Design the main half-shell of a plug-in optical module, 100,000 a year, case up to 70 °C. Measure x from the nose face, y from the centre, z from the heat-sink face (mm).
- Cage: body 18.35 wide, x 35 to 93.9; stop at 83.8 needs a recess from y −5.5 to 7.9, 1.5 deep; side tongues pull 125 N at 54.2.
- Lid: joint at z 6.6; M1.4 screws at (15.4, ±7.1), (46.9, ±7.3), (79.2, ±7.3); 0.6 sealing cords.
- Board: z 5.25 to 6.25; holes 1.35 at (37.3, ±5.1); processor 12x13x2 at x 68.8, 6.4 W, 1 mm pad; two cushions 4x3x1 at (33.4, ±5).
- Port, axis z 3.35: flange 12.7x9.1, x 11 to 12.5; keeper ends at 19.3, thrust 10 N, 1.5 soft clip behind; behind the flange a 1.5 gasket round an 8.4x4.6 sleeve.
- Slider, 0.3 strip, stroke 2: arms 6 high about z 4.25, y ±8.95, ±8.2 at the tongues; bridge x 24 to 27, z −3.05; two springs 2x8.3 at y ±3; pull tab's cheeks outside y ±7.35, back to x 7.3.

Pockets, tracks and a thick heat path in one piece, 100,000 times a year, point to zinc die casting, nickel plated. Side slides form the tracks, and the heat-sink face is skimmed flat.

The tongues meet two teeth in each track, 1.2 long and 1.3 high: 31/(1.2·1.3) = 20 MPa of shear each. The joint crosses the upper teeth, so the lid carries part of them. Their outer edges are broken by 0.7 x 0.4, so that lifted tongues ride off.

Under the processor a solid step leaves 0.78 for the pad, a squeeze of 22%. Pins of 1.25 locate the board and take the connector's push.

Behind the keeper the drafted wall leaves the clip about 1.25, and a sill stops the keeper after 0.12, so the thrust ends on metal. The bridge and springs lie in recesses in the outside of the nose, which keeps the case closed. Screw holes are tapped 3.7 deep, for 3.15 of thread in use.

The part in FreeCAD (millimetres):

```python
"""Base."""

import math
import FreeCAD as App
import Part
from FreeCAD import Vector

WIDTH, HEIGHT, LENGTH, NOSE = 18.35, 8.5, 93.9, 35
SIDE = WIDTH / 2
STOP_X = LENGTH - 10.1  # QSFP-DD stop face; the connector's mouth stands 2.9 before it, clear of the shells' rear wall
SHOULDER_X = 64  # the shoulders behind the slider's scoops
TOOTH_X, TOOTH_L = STOP_X - 29.6, 1.2
TOOTH_RUN_OFF, RUN_OFF = (0.7, 0.4), (0.35, 0.2)  # the broken edges of teeth and shoulders, over which the lifted tongues ride off
LEAD_IN = (0.6, 0.35)  # the guard finds the cage's mouth
STOP_Y, STOP_DEPTH = (-5.5, 7.9), 1.5  # QSFP-DD recess for the cage's stop tab
CARD_T = 1.0
BOARD_SEAT = HEIGHT - 2.25  # QSFP-DD card height; this face lies on the cover
BOARD_Z = BOARD_SEAT - CARD_T  # this face carries the DSP and the optics
SEAM, REAR, CORNER = 6.6, 80.7, (1.2, 1.0)
NOSE_TOP, RAMP_X = 10, 28.7
NOSE_BOTTOM, NOSE_STEP = -3.3, 0.5
GUARD_T, GUARD_TIP_T, GUARD_RAMP, GUARD_KEY = 2.8, 2.2, (87, 88.2), (2.2, 0.8)
WINDOW, WINDOW_AT, NOTCH = (2, 1.8), (85.4, 6), (1.8, 0.7)
FLOOR = 0.8
ROOM_X = (22, 79.8)
FRONT_HALF = 6.7
REAR_HALF = 7.2
WIDER_X = (57.5, 59.5)
DRAFT, CORE_DRAFT, ROOT_R, PLAY = 1, 2, 0.3, 0.1
SCREW_D = 1.4
BOSS_R = 1.4
SCREW_Y = 7.3
SCREW_PAIRS = [(15.4, 7.1), (46.9, SCREW_Y), (79.2, SCREW_Y)]
SCREWS = [(x, s * y) for x, y in SCREW_PAIRS for s in (1, -1)]
TAP_DRILL = 1.1
TAP_DEPTH = 3.7
DRILL_DEPTH = 4.4
STRIP, STROKE, MID = 0.3, 2, HEIGHT / 2
ARM_H, TAIL_H, TAIL_L, ARM_Y, SCOOP_Y, ROOT_Y, HUMP_Y = 6, 2.6, 2.3, 8.95, 8.2, 8.25, SIDE - STRIP / 2
ARM_PATH = [(0.8, ROOT_Y), (8.6, ROOT_Y), (10.2, ARM_Y),
            *((TOOTH_X + dx, y) for dx, y in [(-5.6, ARM_Y), (-1.2, SCOOP_Y), (0.2, SCOOP_Y), (1.4, HUMP_Y)]),
            *((SHOULDER_X + dx, y) for dx, y in [(-7.2, HUMP_Y), (-2.6, SCOOP_Y), (0.15, SCOOP_Y), (0.9, HUMP_Y), (1.7, HUMP_Y), (2.05, 8.45)])]
WAIST_H = 3.4
BRIDGE_X, BRIDGE_Z = (24, 27), NOSE_BOTTOM + PLAY + STRIP / 2  # the bridge passes outside the base, and so outside the shield
CATCH_X = 27.6
CATCH_W = 1.4
PLATE_X = 19
PLATE_W = 8.4
SPRING_D = 2
SPRING_L = 8.3
SPRING_Y = 3
SPRING_Z = -1.85
ROOT_X = (-0.1, 7.3)
TAB_INNER = 7.35
NOTCH_X = ROOT_X[1] + 2 * PLAY
AXIS = (NOSE_TOP + NOSE_BOTTOM) / 2
PORT = (12.8, 7.9)
FUNNEL = (1.3, 0.75)
FACE_X = 10.5
ARM_GAP = 9.7
HOOK_H = 2.9
FERRULE = (6, 6.4, 2.5)
FERRULE_COLLAR = (2, 7, 3)
FLANGE_X = (FACE_X + 0.5, FACE_X + 2)
FLANGE_H = 9.1
GUIDE_X = FACE_X - 6.3
SLEEVE = (8.4, 4.6)
KEEPER_X = FACE_X + FERRULE[0] + FERRULE_COLLAR[0]
KEEPER_T = 0.8
BACKING_X = KEEPER_X + KEEPER_T
BACKING_GAP = 1.2
FIBRE_SLOT = 4.6
BACKING_W = 8.6
BACKING_Z = 0.1
SILL_GAP = 0.12
GASKET_L = 1.5
GASKET_GAP = 1.2
CORD_GROOVE = (0.7, 0.48)
NOSE_CORD = (31, 7.7, 28)
REAR_CORD = (72, 8.2, 10)
BOARD_PLAY = 0.15
DOWEL_AT = (37.3, 5.1)
DOWEL_D = 1.25
DSP = (12, 13, 2)
DSP_X = 68.8
PAD_GAP = 0.78
CUSHION = (4, 3)
CUSHION_AT = (33.4, 5)


def polygon(points, z):
    """A closed wire through points at height z."""
    return Part.makePolygon([Vector(x, y, z) for x, y in [*points, points[0]]])


def prism(points, z0, z1):
    return Part.Face(polygon(points, z0)).extrude(Vector(0, 0, z1 - z0))


def both_sides(shape):
    return shape.fuse(shape.mirror(Vector(0, 0, 0), Vector(0, 1, 0)))


def corner(x, y, r, a, b):
    """The arc that rounds a corner at x, y: its centre, its radius, and the outward normal's angles at its ends.

    The radius of a concave arc is negative.
    """
    reach, middle = r / math.cos((b - a) / 2), (a + b) / 2
    return x - reach * math.cos(middle), y - reach * math.sin(middle), r, a, b


def grown(points, d):
    """A convex counterclockwise polygon with its sides moved out by d."""
    normals = [math.atan2(y1 - y0, x1 - x0) - math.pi / 2
               for (x0, y0), (x1, y1) in zip(points, points[1:] + points[:1])]
    return [corner(x, y, -d, normals[i - 1], normals[i])[:2] for i, (x, y) in enumerate(points)]


def outline(plan, z, grow=0):
    """The wire of a plan, which is a list of arcs with tangent lines between them, moved out by grow."""
    arcs = [[Vector(x + (r + grow) * math.cos(t), y + (r + grow) * math.sin(t), z) for t in (a, (a + b) / 2, b)]
            for x, y, r, a, b in plan]
    edges = []
    for i, arc in enumerate(arcs):
        start = arcs[i - 1][2]
        if start.distanceToPoint(arc[0]) > 1e-6:
            edges.append(Part.LineSegment(start, arc[0]).toShape())
        edges.append(Part.Arc(*arc).toShape())
    return Part.Wire(edges)


def oblong(x0, x1, width, y=0, r=0.4):
    """A rounded rectangle from x0 to x1, about y."""
    y0, y1, quarter = y - width / 2, y + width / 2, math.pi / 2
    return [corner(px, py, r, i * quarter, (i + 1) * quarter)
            for i, (px, py) in enumerate([(x1, y1), (x0, y1), (x0, y0), (x1, y0)])]


def rise(plan, z0, z1, taper=0, r=0):
    """Extrudes a plan from z0 to z1; a positive taper narrows it on the way, and r rounds its lowest edges."""
    wire = outline(plan, z0)
    if taper:
        grow = -abs(z1 - z0) * math.tan(math.radians(taper))
        solid = Part.makeLoft([wire, outline(plan, z1, grow)], True, True)
    else:
        solid = Part.Face(wire).extrude(Vector(0, 0, z1 - z0))
    if r:
        low = min(z0, z1)
        solid = solid.makeFillet(r, [e for e in solid.Edges if all(abs(v.Z - low) < 1e-5 for v in e.Vertexes)])
    return solid


def pocket(plan, floor, draft=DRAFT, r=0):
    """A cored pocket that opens from its floor toward the seam."""
    return rise(plan, floor, SEAM + 0.5, -draft, r)


def shell_plan():
    """The room inside the shells, round the screw bosses."""
    (x0, x1), front, rear = ROOM_X, FRONT_HALF, REAR_HALF
    (mid_x, mid_y), (rear_x, rear_y) = SCREW_PAIRS[1:]
    r, up = 0.5, math.pi / 2
    reach = BOSS_R + r

    def round_boss(x, y, start, a, b):
        """The way round a boss, with a fillet on each side."""
        return [(x - reach * math.cos(a), y - reach * math.sin(a), r, start, a),
                (x, y, -BOSS_R, a, b),
                (x - reach * math.cos(b), y - reach * math.sin(b), r, b, up)]

    slope = up + math.atan2(rear - front, WIDER_X[1] - WIDER_X[0])
    end = math.acos((rear_x - x1 + r) / reach)
    side = math.asin((rear_y - rear + r) / reach)
    middle = math.asin((mid_y - front + r) / reach)
    half = [
        *round_boss(rear_x, rear_y, 0, end, side),
        corner(WIDER_X[1], rear, r, up, slope),
        corner(WIDER_X[0], front, -r, slope, up),
        *round_boss(mid_x, mid_y, up, math.pi - middle, middle),
        corner(x0, front, r, up, math.pi),
    ]
    return half + [(x, -y, radius, -b, -a) for x, y, radius, a, b in reversed(half)]


def card_neck():
    """The way between the rear bosses, through which the card leaves the shells."""
    x, y = SCREW_PAIRS[2]
    bottom = BOARD_Z - BOARD_PLAY
    height = SEAM - BOARD_Z + BOARD_PLAY
    neck = Part.makeBox(3, 2 * y, height, Vector(x + 1 - 1.5, -y, bottom))
    for s in (1, -1):
        neck = neck.cut(Part.makeCylinder(BOSS_R, height, Vector(x, s * y, bottom)))
    return neck


def plug_walls():
    """Walls below the port's hooks, which funnel the MPO plug's nose in and guide it sideways."""
    inner, outer, end = ARM_GAP / 2 + 0.05, PORT[0] / 2 + 0.3, FLANGE_X[0] + 0.2
    bottom, top = AXIS - PORT[1] / 2, AXIS - HOOK_H / 2 - 2 * PLAY
    points = [(GUIDE_X, inner + FUNNEL[1]), (GUIDE_X + FUNNEL[0], inner), (end, inner), (end, outer), (GUIDE_X, outer)]
    foot = grown(points, (top - bottom) * math.tan(math.radians(DRAFT)))
    return both_sides(Part.makeLoft([polygon(foot, bottom), polygon(points, top)], True, True))


def side_cuts():
    """What both shells give up on each side: the notch for the tab and the track for the slider's arm."""
    floor, deep, out = ARM_Y - STRIP / 2 - PLAY, SCOOP_Y - STRIP / 2 - PLAY, SIDE + 1
    front, jog, scoop = NOTCH_X, ROOT_Y - STRIP / 2 - PLAY, PLAY - STROKE
    cuts = prism(
        [(front, jog), (ARM_PATH[1][0] + 0.3, jog), (ARM_PATH[2][0] + 0.3, floor), (ARM_PATH[3][0] + scoop, floor),
         (ARM_PATH[4][0] + scoop, deep), (SHOULDER_X, deep), (SHOULDER_X, SIDE - RUN_OFF[1]),
         (SHOULDER_X + RUN_OFF[0], SIDE), (SHOULDER_X + RUN_OFF[0], out), (front, out)],
        MID - ARM_H / 2 - PLAY, MID + ARM_H / 2 + PLAY)
    tail_h = TAIL_H + 2 * PLAY
    cuts = cuts.fuse(Part.makeBox(TAIL_L, out - deep, tail_h, Vector(SHOULDER_X, deep, MID - tail_h / 2)))
    # the teeth stay standing at the track's edges
    for s in (1, -1):
        cuts = cuts.cut(prism(
            [(TOOTH_X, deep), (TOOTH_X + TOOTH_L, deep), (TOOTH_X + TOOTH_L, SIDE),
             (TOOTH_X + TOOTH_RUN_OFF[0], SIDE), (TOOTH_X, SIDE - TOOTH_RUN_OFF[1])],
            MID + s * (WAIST_H / 2 + PLAY), MID + s * ARM_H))
    # the arm's jog comes in from below
    cuts = cuts.fuse(prism(
        [(front, jog), (ARM_PATH[1][0] + 0.3, jog), (ARM_PATH[2][0] + 0.3, floor), (ARM_PATH[2][0] + 0.3, out), (front, out)],
        MID, MID - 10))
    # below the track the nose is narrower, so that the arms pass it and spring only over the track's lip
    cuts = cuts.fuse(Part.makeBox(NOSE - front, 2, 10, Vector(front, floor, 0.2 - 10)))
    # the ends of the notch for the bridge's leg stop the slider
    start, length = BRIDGE_X[0] - STROKE, BRIDGE_X[1] - BRIDGE_X[0] + STROKE
    cuts = cuts.fuse(Part.makeBox(length, out - floor, 10, Vector(start, floor, MID - 10)))
    # a chamfer clears the bend between leg and bridge
    bend = BRIDGE_Z + STRIP / 2 + PLAY
    triangle = Part.makePolygon([Vector(start, y, z) for y, z in
                                 [(floor - STRIP, bend), (floor, bend), (floor, bend + STRIP), (floor - STRIP, bend)]])
    cuts = cuts.fuse(Part.Face(triangle).extrude(Vector(length, 0, 0)))
    cuts = cuts.fuse(Part.makeBox(10, 3, 16, Vector(front - 10, TAB_INNER - 1.5 * PLAY, AXIS - 8)))
    return both_sides(cuts.removeSplitter())


def shell_blank(profile):
    """A side profile over the full width, less the slider's tracks."""
    wire = Part.makePolygon([Vector(x, -SIDE, z) for x, z in [*profile, profile[0]]])
    return Part.Face(wire).extrude(Vector(0, 2 * SIDE, 0)).cut(side_cuts())


def rear_corners():
    (dx, dy), y = CORNER, SIDE
    points = [(REAR - 2 * dx, y + dy), (REAR + dx, y - 2 * dy), (REAR + dx, y + dy)]
    top = SEAM + 1
    wider = grown(points, (top - GUARD_T) * math.tan(math.radians(DRAFT)))
    return both_sides(Part.makeLoft([polygon(points, GUARD_T), polygon(wider, top)], True, True))


def stop_recess():
    """The recess for the cage's stop, and the notch that runs from it to one side."""
    recess = rise(oblong(STOP_X, LENGTH + 1, STOP_Y[1] - STOP_Y[0], sum(STOP_Y) / 2), STOP_DEPTH, -1, -DRAFT)
    return recess.fuse(rise(oblong(STOP_X, STOP_X + NOTCH[0], 4, SIDE), NOTCH[1], -1, -DRAFT))


def bridge_recess():
    """The recess for the slider's bridge in the outside of the nose, with a pocket for each spring"""
    floor, outside, end = BRIDGE_Z + STRIP / 2 + PLAY, NOSE_BOTTOM - 1, CATCH_X + STRIP + 2 * PLAY
    recess = rise(oblong(BRIDGE_X[0] - STROKE - PLAY, BRIDGE_X[1] + PLAY, WIDTH + 2), floor, outside, -DRAFT)
    recess = recess.fuse(rise(oblong(PLATE_X - STROKE - 2 * PLAY, end, PLATE_W + 4 * PLAY), floor, outside, -DRAFT))
    # a spring holds itself between its pocket's ends until the catch slips in behind it
    for y in (SPRING_Y, -SPRING_Y):
        top = SPRING_Z + SPRING_D / 2 + PLAY
        recess = recess.fuse(rise(oblong(CATCH_X - SPRING_L, CATCH_X + PLAY, SPRING_D + PLAY, y, 0.1), top, outside, -DRAFT))
        recess = recess.fuse(rise(oblong(CATCH_X - 1, end - PLAY / 2, CATCH_W + 2 * PLAY, y, 0.1), top, outside, -DRAFT))
    return recess


def cord_groove(x, y, length):
    """The grooves for a pair of seam cords; nibs pinch the cords, so that they stay in."""
    floor = SEAM - CORD_GROOVE[1]
    groove = pocket(oblong(x - length / 2 - 0.2, x + length / 2 + 0.2, CORD_GROOVE[0], y, 0.2), floor, 0)
    for i in (-1, 0, 1):
        for s in (1, -1):
            at = Vector(x + i * (length / 2 - 1), y + s * (CORD_GROOVE[0] + 0.8) / 2, floor)
            groove = groove.cut(Part.makeCylinder(0.5, SEAM + 0.5 - floor, at))
    return both_sides(groove)


def gasket_seat():
    return oblong(FLANGE_X[0] + 0.5, FLANGE_X[1] + GASKET_L + 0.6, SLEEVE[0] + 2 * GASKET_GAP - 0.1)


def base_casting():
    """The base before its holes."""
    back, (lead, drop) = BACKING_X + BACKING_GAP, LEAD_IN
    base = shell_blank([(0, NOSE_BOTTOM), (RAMP_X, NOSE_BOTTOM), (NOSE, -NOSE_STEP), (NOSE, 0), (LENGTH - lead, 0),
                        (LENGTH, drop), (LENGTH, GUARD_TIP_T), (GUARD_RAMP[1], GUARD_TIP_T), (GUARD_RAMP[0], GUARD_T),
                        (REAR + PLAY, GUARD_T), (REAR, SEAM), (2 * PLAY, SEAM)])
    base = base.cut(bridge_recess())
    # guard plate below the card
    base = base.cut(rear_corners()).cut(stop_recess())
    base = base.cut(prism([(LENGTH - GUARD_KEY[0], -SIDE), (LENGTH, -SIDE), (LENGTH, GUARD_KEY[1] - SIDE)], -GUARD_T, GUARD_T))
    x, y = WINDOW_AT
    for s in (1, -1):
        base = base.cut(rise(oblong(x - WINDOW[0] / 2, x + WINDOW[0] / 2, WINDOW[1], s * y, 0.3), -GUARD_T, GUARD_T))
    # port, slot for the receptacle's flange, ferrule room and fibre way
    base = base.cut(pocket(oblong(-1, FLANGE_X[1], PORT[0]), AXIS - PORT[1] / 2, r=ROOT_R))
    base = base.fuse(plug_walls())
    base = base.cut(pocket(oblong(FLANGE_X[0], FLANGE_X[1] + PLAY, PORT[0], r=0.2), AXIS - FLANGE_H / 2 - PLAY / 2))
    base = base.cut(pocket(oblong(FLANGE_X[0] + 0.2, FLANGE_X[1] - 0.1, PORT[0] + 1.4, r=0.3), AXIS - 1.2))  # room for the flange's gate mark
    base = base.cut(pocket(gasket_seat(), AXIS - SLEEVE[1] / 2 - GASKET_GAP, r=ROOT_R))
    base = base.cut(pocket(oblong(FLANGE_X[1], back, BACKING_W + 1), BACKING_Z, r=ROOT_R))
    base = base.cut(pocket(oblong(back - 1, back + 3, FIBRE_SLOT + 0.4), AXIS - 0.8, CORE_DRAFT))
    # a sill between the backing clip's legs is the ferrule's hard stop
    base = base.fuse(rise(oblong(BACKING_X + SILL_GAP, back + 0.5, FIBRE_SLOT - 0.6, r=0.2), AXIS - 0.6, BACKING_Z, -DRAFT / 2))
    # room for the board, with a step under the DSP's pad
    step = DSP_X - DSP[0] / 2 - 0.2
    base = base.cut(rise(shell_plan(), SEAM, FLOOR, CORE_DRAFT, ROOT_R))
    base = base.cut(card_neck())
    base = base.fuse(rise(oblong(step, ROOM_X[1], 2 * REAR_HALF), BOARD_Z - DSP[2] - PAD_GAP, FLOOR, -CORE_DRAFT))
    # shelves for the cushions, and the board's two pins
    (x, y), width = DOWEL_AT, 2 * (FRONT_HALF - DOWEL_AT[1])
    for s in (1, -1):
        base = base.fuse(rise(oblong(CUSHION_AT[0] - CUSHION[0] / 2 - 0.4, x - 0.8, width + 0.6, s * (y + 0.3)),
                              BOARD_Z - PAD_GAP, FLOOR, -CORE_DRAFT))
        base = base.fuse(rise(oblong(x - 1.3, x + 1.3, width, s * (y + 0.6)), BOARD_Z - BOARD_PLAY, FLOOR, -CORE_DRAFT))
    tip_r = DOWEL_D / 2 - CARD_T * math.tan(math.radians(DRAFT / 2))
    for s in (1, -1):
        base = base.fuse(Part.makeCone(DOWEL_D / 2, tip_r, CARD_T, Vector(x, s * y, BOARD_Z - BOARD_PLAY)))
    for place in (NOSE_CORD, REAR_CORD):
        base = base.cut(cord_groove(*place))
    return base


result = base_casting()
for x, y in SCREWS:
    for diameter, depth in ((SCREW_D, TAP_DEPTH), (TAP_DRILL, DRILL_DEPTH)):
        result = result.cut(Part.makeCylinder(diameter / 2, depth, Vector(x, y, SEAM - depth)))
result = result.removeSplitter()
Part.show(result)
```
